The post of a solar tracker has a hand hole through which fitters draw in cables and earth wires. This part keeps rain out between the hole's frame and its flat lid.

- The frame's end is a flat ring, 120 mm outside and 100 mm inside, coated with zinc.
- Four M5 screws pass through on a 110 mm circle, evenly spaced.
- With the screws tight, 1.6 mm is left between frame and lid.
- Nothing may reach into the 100 mm opening, where cables are pulled past.
- It stays outdoors in sun, rain and frost, and is opened now and then for service.
- 300 are needed a year, one for each tracker.

EPDM stands sun, ozone and frost, so the ring is cut from EPDM sheet. A laser does this without a tool, which suits 300 a year.

The sheet is 2 mm thick. In the gap of 1.6 mm it is squeezed by 0.4 / 2 = 20%, which lets it follow small unevenness in the zinc.

The ring covers the frame's whole face, 120 by 100 mm. The screws run through the middle of that face, so a narrower ring inside them would have less than 2.5 mm of width. The four holes are 5.5 mm and leave 2.25 mm of rubber on either side. They also hold the ring in place while the lid is put on.

The part in CadQuery (millimetres):

```python
"""Hand hole gasket."""

import cadquery as cq

HAND_FRAME = (120, 10, 40)
HAND_GASKET_T = 2
CLEAR = {2: 2.2, 3: 3.2, 4: 4.5, 5: 5.5, 6: 6.6, 8: 9, 10: 11, 12: 13.5, 16: 17.5}

result = (
    cq.Workplane("XY")
    .circle(HAND_FRAME[0] / 2)
    .circle(HAND_FRAME[0] / 2 - HAND_FRAME[1])
    .extrude(HAND_GASKET_T)
    .cut(
        cq.Workplane("XY")
        .polarArray((HAND_FRAME[0] - HAND_FRAME[1]) / 2, 45, 360, 4)
        .circle(CLEAR[5] / 2)
        .extrude(HAND_GASKET_T)
    )
)
```
